- Seals a particle sensor's two air ports to matching holes in the wall of its box, so that it draws in outside air only.
- Ports, 13 mm above the box floor: inlet 10 mm and fan outlet 14 mm in diameter, centres 28 mm apart.
- Sensor face: 50 mm wide, from 2 to 23 mm above the floor. The inlet is 15 mm to one side of its middle.
- Gap to the wall: 2 mm at port height; the wall leans in by 1 degree.
- A rim 3 mm high runs along the foot of the wall.
- The wall is lowered into place past the gasket. 1,000 a year.

The seal has to fill a tapering gap without pushing hard on a light sensor, so I use soft foam, cut flat on a steel-rule die. It is self-adhesive and stays on the sensor while the wall slides down past it. The gap at the wall's foot is only 2.2 mm, so a wall lowered straight down would catch the foam's top edge by 0.8 mm: hold it 1 mm outward until its foot reaches the rim, then push it in and down.

At 3 mm thick, the foam is squeezed by a third in the 2 mm gap. The lean changes the gap to between 1.8 and 2.1 mm over the gasket's height, so the foam round the ports stays squeezed by nearly 30% or more.

It covers the sensor's full 50 mm width. The height is 19 mm: centred on the ports, it starts 0.5 mm above the rim and ends 0.5 mm below the top of the sensor. That leaves 2.5 mm of foam above and below the larger port. Between the ports, 16 mm of foam keeps exhaust from leaking back to the inlet.

CAD program (CadQuery, mm):

```python
"""Air gasket. The box's wall squeezes it by a third, so that the particle sensor breathes outside air only.

It is drawn lying flat: the origin is on the middle of the sensor's face, 13 mm above the box floor; x runs along the face and z toward the wall.
"""

import cadquery as cq

DUST_SIZE = (50, 38, 21)
DUST_AIR = [(-15, 10), (13, 14)]
GASKET_SIZE = (DUST_SIZE[0], 19, 3)

result = cq.Workplane("XY").box(*GASKET_SIZE, centered=(True, True, False)).edges("|Z").fillet(1)

for x, d in DUST_AIR:
    result = result.cut(cq.Workplane("XY").center(x, 0).circle(d / 2).extrude(GASKET_SIZE[2]))
```
